Under a racing quadcopter, a 200 g battery is strapped against the bottom plate. This pad lies between them and keeps the pack off the hardware. Positions count from the plate's centre, with y toward the nose.

- Screw heads under the plate: 5.7 mm across on a 30.5 mm square, and 3.5 mm across on a 20 mm square.
- Nuts 5.6 mm across on a 44 mm square; their screw tips stand 2 mm below the plate.
- The plate's waist is 35.5 mm wide, and the strap runs past it.
- At the nose the plate has a notch, about 19 mm wide at the front edge, that narrows and reaches back to y 9.8.
- At the tail the plate has an open bay, 17.6 mm wide, from y −14.2 backward, with live solder joints inside. Cover them.
- The connector's shell starts at y −22 and hangs 0.35 mm below the plate. The connector's mount starts at y −25.7 and hangs 1.85 mm below the plate.
- A hard landing presses the pack on with 200 g × 50 g ≈ 100 N.
- Wet grass, dirt; 500 a year.

Grip, cushioning and weather resistance call for rubber: EPDM of 60 Shore A, self-adhesive, cut from sheet on a steel-rule die, which is cheap enough for 500 a year.

The thickness is 4 mm, so the pack stays 2 mm clear of the lowest screw tips. The pad keeps about 1100 mm², so 100 N is only 0.09 MPa and hardly compresses it.

Holes of 6.4 and 4.2 mm surround the two sets of screw heads, with about 2 mm of rubber between neighbouring holes. The lobes are cut off at 45 degrees and pass the corner nuts by about 0.6 mm. The sides stay at 34 mm in the waist, inside the strap. A 26 by 10 mm window in the middle saves weight where no hardware needs covering.

The tail bridges the bay and shuts it from below, but its middle ends at y −21.7: any further and it would lie under the connector's shell and be lifted off.

CAD program (FreeCAD, mm):

```python
"""Battery pad."""

import math

import FreeCAD as App
import Part
from FreeCAD import Vector

PAD_T = 4  # firm rubber, about 2 proud of every screw head and of the connector mount
STACK_SQUARE = 30.5  # standard flight controller stack, M3
SMALL_STACK_SQUARE = 20  # standard small stack, M2
PAD_LOBE = [(17, 8.7, 3), (20.6, 12.3, 4), (20.6, 18.6, 4), (14.4, 24.8, 2), (10, 24.8, 1)]
PAD_NOTCH = [(7.8, 16, 15), (0, 8.3, 1.5)]
PAD_TAIL = [(8.6, 21.7, 1)]
PAD_HOLES = {STACK_SQUARE: 6.4, SMALL_STACK_SQUARE: 4.2}
PAD_WINDOW = [(13, 5, 3), (-13, 5, 3), (-13, -5, 3), (13, -5, 3)]


def rounded(corners):
    """A face inside the corners (x, y, radius)."""
    points = [Vector(x, y, 0) for x, y, radius in corners]
    arcs = []
    for i, (x, y, radius) in enumerate(corners):
        point = points[i]
        back = (points[i - 1] - point).normalize()
        ahead = (points[(i + 1) % len(points)] - point).normalize()
        inward = (back + ahead).normalize()
        half = back.getAngle(ahead) / 2
        setback = radius / math.tan(half)
        middle = point + inward * (radius / math.sin(half) - radius)
        arcs.append((point + back * setback, middle, point + ahead * setback))

    edges = []
    for arc, following in zip(arcs, arcs[1:] + arcs[:1]):
        edges.append(Part.Arc(*arc).toShape())
        edges.append(Part.LineSegment(arc[2], following[0]).toShape())
    return Part.Face(Part.Wire(edges))


def mirrored(corners, sx, sy):
    """The corners in another quarter, still running the same way round."""
    return [(sx * x, sy * y, r) for x, y, r in corners][::sx * sy]


def square(side):
    return [(sx * side / 2, sy * side / 2) for sx, sy in ((1, 1), (-1, 1), (-1, -1), (1, -1))]


def pad_outline():
    front, rear = PAD_LOBE + PAD_NOTCH[:1], PAD_LOBE + PAD_TAIL
    return [*front, PAD_NOTCH[1], *mirrored(front, -1, 1), *mirrored(rear, -1, -1), *mirrored(rear, 1, -1)]


pad = rounded(pad_outline()).extrude(Vector(0, 0, PAD_T))
pad = pad.cut(rounded(PAD_WINDOW).extrude(Vector(0, 0, PAD_T)))
for side, d in PAD_HOLES.items():
    for x, y in square(side):
        pad = pad.cut(Part.makeCylinder(d / 2, PAD_T + 2, Vector(x, y, -1)))

result = pad
Part.show(result)
```
